This is the right wall of a drone's battery box. Origin: middle of the box's length, at the underside of its floor; y toward the tail, z up.

- Floor: 3 mm thick, with tabs 15 mm long at y = -85, 0 and 85 that hang in this wall.
- Corner posts, 8 mm square, at y = ±119, with M3 threads at z = 24 and 87.
- The body's plate lies above at z = 108.
- The tail gate swings on a 3 mm pin at y = 126, z = 1.5, which this wall carries.
- A foam strip, 8 mm wide and 224 mm long, is glued inside at z = 18.
- Battery and payload pull on the floor with 165 N at full lift, shared by two walls and four posts.
- The battery needs air. Outdoor use.
- 120 of this hand a year.

The wall hangs the floor, carries one end of the gate's hinge and keeps the posts square. All of that lies in one plane, so a routed sheet does it. I use 2 mm phenolic laminate, which does not conduct if the battery rubs on it.

Each floor tab enters a slot with 4 mm of laminate under it. If six tabs took all 165 N, that strip would see 28 N over 21 mm, or about 28 MPa in bending. The posts relieve it further.

An ear of 5.5 mm radius reaches past the tail edge and holds the gate's pin in a 3.1 mm hole, with about 4 mm of material round it.

Two windows with 5 mm corners let air to the battery. They start at z = 32, above the band that the foam strip needs. The tail edge is cut back by 8 mm between the post's screws.

CAD program (CadQuery, mm):

```python
"""Cage side."""

import cadquery as cq

ARM_Z = 407
PLATE_GAP = 40
LOWER_T = 3
LOWER_TOP = ARM_Z - PLATE_GAP / 2
LOWER_Z = LOWER_TOP - LOWER_T
CLEAR = {3: 3.4, 4: 4.5}  # clearance holes
PLATE_R = 5
CAGE, CAGE_Z, CAGE_T, FLOOR_Z, FLOOR_T = (110, 250), 272, 2, 276, 3
BAR = 8
CAGE_POST = (CAGE[0] / 2 - CAGE_T - BAR / 2, CAGE[1] / 2 - CAGE_T - BAR / 2)
SIDE_SCREW_Z = (300, 363)
TAB_Y, TAB_L = (-85, 0, 85), 18
SIDE_WINDOW = [(40, 308), (82, 308), (96, 362), (40, 362)]
RECESS_EDGE = 5
RECESS_R = 2.5
GATE_T = 6
GATE_AXIS = (CAGE[1] / 2 - CAGE_T + GATE_T / 2, FLOOR_Z + FLOOR_T / 2)
GATE_PIN = (3, 12)
EAR_R = 5.5
EAR_PLAY = 0.1


def recess(edge, deep, low, high):
    """In a plate's upright edge."""
    return (
        cq.Workplane("XY")
        .center(edge, (low + high) / 2)
        .rect(2 * deep, high - low - 2 * RECESS_EDGE)
        .extrude(CAGE_T)
        .edges("|Z")
        .fillet(RECESS_R)
    )


def cage_side():
    """x along the body toward the tail, y up from the ground under the standing drone: the brief's z = 0 is y = 276 here."""
    tail = CAGE[1] / 2 - CAGE_T
    y, z = GATE_AXIS

    window = cq.Workplane("XY").polyline(SIDE_WINDOW).close().extrude(CAGE_T).edges("|Z").fillet(PLATE_R)

    # for the gate's pin
    ear = cq.Workplane("XY").center(y - 2 * EAR_R, z).slot2D(6 * EAR_R, 2 * EAR_R).extrude(CAGE_T)
    pin_hole = cq.Workplane("XY").center(y, z).circle((GATE_PIN[0] + EAR_PLAY) / 2).extrude(CAGE_T)

    tabs = (
        cq.Workplane("XY")
        .pushPoints([(y, FLOOR_Z + FLOOR_T / 2) for y in TAB_Y])
        .slot2D(TAB_L + FLOOR_T + 0.1, FLOOR_T + 0.1)
        .extrude(CAGE_T)
    )
    screws = (
        cq.Workplane("XY")
        .pushPoints([(end * CAGE_POST[1], z) for end in (1, -1) for z in SIDE_SCREW_Z])
        .circle(CLEAR[3] / 2)
        .extrude(CAGE_T)
    )

    return (
        cq.Workplane("XY")
        .center(0, (CAGE_Z + LOWER_Z) / 2)
        .rect(2 * tail, LOWER_Z - CAGE_Z)
        .extrude(CAGE_T)
        .edges("|Z")
        .edges("<X or >Y")  # the ear takes the fourth corner
        .fillet(2)
        .union(ear)
        .edges("|Z")
        .edges(cq.selectors.NearestToPointSelector((tail, GATE_AXIS[1] + EAR_R, CAGE_T / 2)))
        .fillet(2)
        .cut(pin_hole)
        .cut(window)
        .cut(window.mirror("YZ"))
        .cut(recess(tail, BAR, *SIDE_SCREW_Z))
        .cut(tabs)
        .cut(screws)
    )


result = cage_side()
```
